An electric cylinder's barrel has to sit concentric on its bearing housing. This part lies between them.

- Both neighbours are 62 mm square aluminium, with flat end faces 13 mm apart. The barrel's corners are rounded by 5 mm, the housing's by 7 mm.
- Each has a round spigot, 53.96 mm in diameter, entering the gap: 5 mm from below and 7.5 mm from above.
- Four M6 tie rods pass through on a 46.5 mm square and clamp the stack with up to 20 kN in all.
- Each side of the barrel has two grooves, 14 mm either side of the middle, 5 mm deep and 31 mm² in section. Those on one side hold limit switches 6.1 wide and 25 long. These must slide down out of their grooves and lift off without taking the cylinder apart. The housing offers 17 mm of matching slot.
- Dusty halls. Need: 240 a year.

Both spigots have the same diameter, so one through bore of 54 H7 centres barrel and housing on each other in a single cut. A chamfer of 0.5 mm at each end leads the spigots in.

The outline follows the barrel: 62 mm square with corners of 5 mm, and 13 mm thick. The housing's rounder corners stand back 0.8 mm from it. Four 6.6 mm holes pass the tie rods.

Two slots, 6.7 mm wide and 5 deep, run through one side in line with the barrel's grooves. With the housing's 17 mm they make 30 mm of open way, enough for a 25 mm switch to slide clear and lift out. The price is a web of only 1.1 mm between slot and bore, and 0.6 mm at the chamfers, which carries little.

The collar's end face is about 1240 mm². The barrel's other six grooves leave about 1060 mm² of it clamped, so 20 kN gives 19 MPa. Aluminium 6061-T6 is ample for that, and it expands with its neighbours. It is milled from bar and black anodised.

CAD program (FreeCAD, mm):

```python
"""Collar."""

import FreeCAD as App
import Part
from FreeCAD import Vector

LEAD_IN = 0.5
COLLAR_Z, BARREL_Z = 356, 369
BODY = 62
BODY_R = 5
TIE_PITCH = 46.5
GROOVE_X = 14
GROOVE_W = 6.5
GROOVE_DEPTH = 5
SPIGOT_D = 54
SWITCH_WAY_W = GROOVE_W + 0.2
CLEAR = {3: 3.4, 4: 4.5, 5: 5.5, 6: 6.6, 8: 9}


def grid(x, y=None):
    """Four points on a rectangle of these pitches."""
    return [(i * x / 2, j * (y or x) / 2) for i, j in ((1, 1), (-1, 1), (-1, -1), (1, -1))]


COLLAR_L = BARREL_Z - COLLAR_Z

collar = Part.makeBox(BODY, BODY, COLLAR_L, Vector(-BODY / 2, -BODY / 2, 0))
collar = collar.makeFillet(BODY_R, [e for e in collar.Edges if e.BoundBox.ZLength > COLLAR_L / 2])

cuts = [
    Part.makeCylinder(SPIGOT_D / 2, COLLAR_L),
    Part.makeCone(SPIGOT_D / 2 + LEAD_IN, SPIGOT_D / 2, LEAD_IN),
    Part.makeCone(SPIGOT_D / 2, SPIGOT_D / 2 + LEAD_IN, LEAD_IN, Vector(0, 0, COLLAR_L - LEAD_IN)),
]
for x in (GROOVE_X, -GROOVE_X):  # here the limit switches lift out
    corner = Vector(x - SWITCH_WAY_W / 2, -BODY / 2 - GROOVE_DEPTH, 0)
    cuts.append(Part.makeBox(SWITCH_WAY_W, 2 * GROOVE_DEPTH, COLLAR_L, corner))
for x, y in grid(TIE_PITCH):
    cuts.append(Part.makeCylinder(CLEAR[6] / 2, COLLAR_L, Vector(x, y, 0)))

for tool in cuts:
    collar = collar.cut(tool)

result = collar.removeSplitter()
Part.show(result)
```
